Two 6204 ball bearings carry the axle of a robot's drive wheel, and their inner rings have to be kept 12 mm apart. The rings sit on a 20 mm ground shaft and measure 28.6 mm outside at their faces. A screw in the shaft's end clamps rings, hub and this part into one stack against a collar, with up to 15 kN. All of it turns together at 120 rpm, inside a closed housing with some grease. Yearly need: 600.

The stack is only as true as this ring's two faces, so it is a turned piece: drilled, parted off and faced to 12 mm. Free-cutting steel 11SMnPb30 suits that work and is strong enough.

The outside is 26 mm. It stays below the inner rings' 28.6 mm, so nothing can rub on a seal or an outer ring. The bore is 20.2 mm and slides freely over the ground seat, as the bearings and not the spacer centre the shaft.

That leaves a section of π/4 × (26² − 20.2²) = 210 mm². At 15 kN it is pressed with 71 MPa, well within the steel's strength.

Tumbling takes off the burrs that would hold a ring off its face. Blackening protects the steel and adds next to nothing to the length.

The part in build123d (millimetres):

```python
"""Bearing spacer."""

from build123d import *

AXLE_D = 20
COLLAR_D = 26
BEARING_W = 14
BEARING_Z = (-8, 18)


def pegs(d, z0, z1, spots=((0, 0),), mode=Mode.ADD, on=Plane.XY):
    with Locations(*[on.location * Pos(x, y, (z0 + z1) / 2) for x, y in spots]):
        Cylinder(d / 2, abs(z1 - z0), mode=mode)


def holes(d, z0, z1, spots=((0, 0),), on=Plane.XY):
    pegs(d, z0, z1, spots, Mode.SUBTRACT, on)


SPACER_BORE = AXLE_D + 0.2
BEARING_SPACER_L = BEARING_Z[1] - BEARING_Z[0] - BEARING_W
length = BEARING_SPACER_L

with BuildPart() as spacer:
    pegs(COLLAR_D, 0, length)
    holes(SPACER_BORE, 0, length)

result = spacer.part
```
